The sprung gate of a tether hook needs a pivot. The gate's 7 mm thick knuckle sits in a fork cut in a 12 mm aluminium body. The fork's cheeks are 2.4 mm thick, and all bores are 5 mm.

Allow for the whole 220 N tether load landing on the pivot. The gate swings 12°, in vacuum, between -30 and 70 °C, and must never be pinched by its own fastening.

The pivot must stay in place through launch vibration. A gloved hand slides over both faces of the body, so nothing there may catch. It must come apart with ordinary tools. One is needed a year.

A headed pin does this, held at its far end by an M3 screw and a washer. Low-outgassing adhesive locks the screw's thread against launch vibration, in a grade that hand tools can break loose. The pin is turned from 303 stainless bar in two chuckings, and the slot in its head is then sawn.

The shank is 4.93 mm across, 0.07 mm under the bores, and carries a dry PTFE film because grease is unwelcome in vacuum. It is 12.1 mm long. The washer therefore tightens on the pin's end and leaves the 12 mm body 0.1 mm of play, so the fork's cheeks can't close on the gate.

The M3 thread runs 6.5 mm deep and hollows the shank at one shear plane. There 110 N on 12 mm² gives 9 MPa. Bending at mid-length is about 340 N mm/10.2 mm³ = 33 MPa, well inside the steel's strength.

The head is 10.5 mm wide and 2.5 mm high, domed above a 1 mm rim so that a glove slides over it. A slot 1 mm wide and 1.2 mm deep takes a screwdriver to hold the pin while the screw is tightened.

CAD program (CadQuery, mm):

```python
"""Gate pin."""

import math

import cadquery as cq

TAP_DRILL = {2: 1.6, 2.5: 2.05, 3: 2.5, 4: 3.3}
HOOK_T = 12
PIN_D, PIN_PLAY, PIN_HEAD_D, PIN_HEAD_H, PIN_RIM, PIN_SLOT, PIN_END_PLAY = 5, 0.07, 10.5, 2.5, 1, (1, 1.2), 0.1
PIN_END, PIN_SCREW, PIN_TAP, PIN_DRILL = 0.3, 3, 6.5, 8
grip = HOOK_T

length, r = grip + PIN_END_PLAY, (PIN_D - PIN_PLAY) / 2
rise = PIN_HEAD_H - PIN_RIM
dome_r = ((PIN_HEAD_D / 2) ** 2 + rise**2) / (2 * rise)
half = math.asin(PIN_HEAD_D / 2 / dome_r) / 2

pin = (
    cq.Workplane("XZ")
    .moveTo(0, PIN_HEAD_H)
    .lineTo(0, -length)
    .lineTo(r - PIN_END, -length)
    .lineTo(r, PIN_END - length)
    .lineTo(r, 0)
    .lineTo(PIN_HEAD_D / 2, 0)
    .lineTo(PIN_HEAD_D / 2, PIN_RIM)
    .threePointArc(
        (dome_r * math.sin(half), PIN_HEAD_H - dome_r * (1 - math.cos(half))),
        (0, PIN_HEAD_H),
    )
    .close()
    .revolve(360, (0, 0, 0), (0, 1, 0))
)

slot = cq.Workplane("XY", origin=(0, 0, PIN_HEAD_H - PIN_SLOT[1])).box(
    PIN_HEAD_D, *PIN_SLOT, centered=(True, True, False)
)
end = cq.Workplane("XY", origin=(0, 0, -length))
pin = (
    pin.cut(slot)
    .cut(end.circle(PIN_SCREW / 2).extrude(PIN_TAP))
    .cut(end.circle(TAP_DRILL[PIN_SCREW] / 2).extrude(PIN_DRILL))
)

result = pin
```
